Between a walking robot's shin and foot sits a joint piece that lets the foot pitch by 70° in all and roll 25° each way. The pitch axis is the datum: an 8 mm pin fixed in a shin fork with 23 mm between its faces and 22 mm of room above; 12 mm lower and square to it runs the roll axis, an 8 mm pin in foot ears 39 mm apart, with the foot 36 mm below the datum. Both pins turn in flanged plain bushes, 10 outside, 6.5 deep under a flange 1 thick, the pitch pin presses with up to 4 kN, the floor brings dust, and we build 400 a year.

With the axes only 12 mm apart, two 10 mm bores leave just 2 mm of metal between them. That rules out aluminium for me; the cross is 42CrMo4, milled and bored along one axis and then the other, and blackened.

The shape is a short barrel for the pitch pin on a longer one for the roll pin, both about 20 mm across, which leaves 5 mm round each bore elsewhere. At 4 kN the two walls beside the pitch bore, 5 x 20.8 each, see about 19 MPa.

The barrels are 20.8 and 36.8 long. With the flanges on, that leaves 0.1 mm at each end, so the flanges locate the foot sideways without binding. The roll bushes end 11.9 mm from the middle, well outside the thin wall under the pitch bore.

Each pitch bush takes 2 kN on 8 x 7.5 mm, 33 MPa, which a PTFE-lined steel bush bears without grease. Both bores run straight through, so each pair of bushes lines up.

The part in build123d (millimetres):

```python
"""Ankle cross. Holds four flanged bushes: two on the pitch pin, which bears 4 kN at the motors' peak, and two on the roll pin under it."""

import functools
import math
from build123d import *

ANKLE_DROP = 12  # roll axis under the pitch axis
LEAD = 0.5
SNUG = 0.01
AXES = {"x": Vector(1, 0, 0), "y": Vector(0, 1, 0), "z": Vector(0, 0, 1)}
PLANES = {"x": Plane.YZ, "y": Plane.XZ, "z": Plane.XY}  # sketches are drawn in (y, z), (x, z) and (x, y)
sin, cos, tan = (lambda a, f=f: f(math.radians(a)) for f in (math.sin, math.cos, math.tan))


def way(axis):
    return AXES[axis[1]] * (1 if axis[0] == "+" else -1) if isinstance(axis, str) else Vector(axis)


def facing(axis, origin, up=None):
    """A place whose z lies along axis and whose y lies along up."""
    z = way(axis)
    y = way(up) if up else Vector(0, 0, 1) if abs(z.Z) < 0.9 else Vector(0, 1, 0)
    return Plane(origin, x_dir=y.cross(z), z_dir=z).location


def on(axis, level, points):
    """Places on the face that looks along axis, at that level."""
    return [facing(axis, PLANES[axis[1]].from_local_coords(p) + AXES[axis[1]] * level) for p in points]


def symmetric(half):
    """A closed outline from its right half, drawn upward."""
    return [*half, *[(-p[0], *p[1:]) for p in reversed(half)]]


def enclosed(spans):
    """The face inside corners that are a point or three points of an arc, with straight lines between them."""
    with BuildSketch() as sketch:
        with BuildLine():
            for here, after in zip(spans, spans[1:] + spans[:1]):
                if len(here) == 3:
                    ThreePointArc(*here)
                if (here[-1] - after[0]).length > 1e-6:
                    Line(here[-1], after[0])
        make_face()
    return sketch.sketch


def polygon(corners):
    """Corners (u, v), or (u, v, radius) where they are rounded."""
    points, spans = [Vector(c[0], c[1]) for c in corners], []
    for k, (p, corner) in enumerate(zip(points, corners)):
        a, b = (points[k - 1] - p).normalized(), (points[(k + 1) % len(points)] - p).normalized()
        r, half = corner[2] if len(corner) > 2 else 0, a.get_angle(b) / 2
        spans.append([p + a * (r / tan(half)), p + (a + b).normalized() * (r / sin(half) - r), p + b * (r / tan(half))] if r else [p])
    return enclosed(spans)


def pad(axis, start, end, *sketches, mode=Mode.ADD):
    """Extrudes sketches along an axis, from one level to another."""
    faces = [Pos(AXES[axis] * start) * (PLANES[axis] * face) for sketch in sketches for face in sketch.faces()]
    return extrude(faces, amount=abs(end - start), dir=AXES[axis] * math.copysign(1, end - start), mode=mode)


keep = functools.partial(pad, mode=Mode.INTERSECT)


def turned(profile, places=(Location(),), mode=Mode.ADD):
    """Revolves corners (diameter, z), or (diameter, z, chamfer), about the z of each place."""
    points, corners = [Vector(c[0] / 2, c[1]) for c in profile], []
    for k, (p, corner) in enumerate(zip(points, profile)):
        near = (points[k - 1], points[(k + 1) % len(points)])
        corners += [[p + (q - p).normalized() * corner[2]] for q in near] if len(corner) > 2 else [[p]]
    solid = revolve(Plane.XZ * enclosed(corners).face(), Axis.Z, mode=Mode.PRIVATE).solid()
    add([solid.moved(place) for place in places], mode=mode)


def seat(place, d, depth):
    """A fitting bore with its lead-in, from the place's z = 0 downward."""
    turned([(0, 0), (d + 2 * LEAD, 0), (d, -LEAD), (d, -depth), (0, -depth)], [place], Mode.SUBTRACT)


ANKLE_SLOT = 11.5
BUSH = (10, 7.5, 15, 1)  # flanged plain bush: outside, length, flange and its thickness
EAR_GAP = 19.5
CROSS_X, CROSS_Y, CROSS_D = ANKLE_SLOT - BUSH[3] - 0.1, EAR_GAP - BUSH[3] - 0.1, 20  # half lengths of the barrels; their diameter


def cross_seats():
    return [*on("+x", CROSS_X, [(0, 0)]), *on("-x", -CROSS_X, [(0, 0)]), *on("+y", CROSS_Y, [(0, -ANKLE_DROP)]), *on("-y", -CROSS_Y, [(0, -ANKLE_DROP)])]


r = CROSS_D / 2
tee = polygon([(-CROSS_Y, -ANKLE_DROP - r), (CROSS_Y, -ANKLE_DROP - r), (CROSS_Y, r - ANKLE_DROP), (r, r - ANKLE_DROP, 3.2), (r, r, r - 1.5), (-r, r, r - 1.5), (-r, r - ANKLE_DROP, 3.2), (-CROSS_Y, r - ANKLE_DROP)])
with BuildPart() as part:
    pad("x", -CROSS_X, CROSS_X, tee)
    keep("y", -CROSS_Y, CROSS_Y, polygon(symmetric([(CROSS_X, -ANKLE_DROP - r, r), (CROSS_X, r + 1)])))
    for place, half in zip(cross_seats(), (CROSS_X, CROSS_X, CROSS_Y, CROSS_Y)):
        seat(place, BUSH[0] + SNUG, half)

result = part.part
```
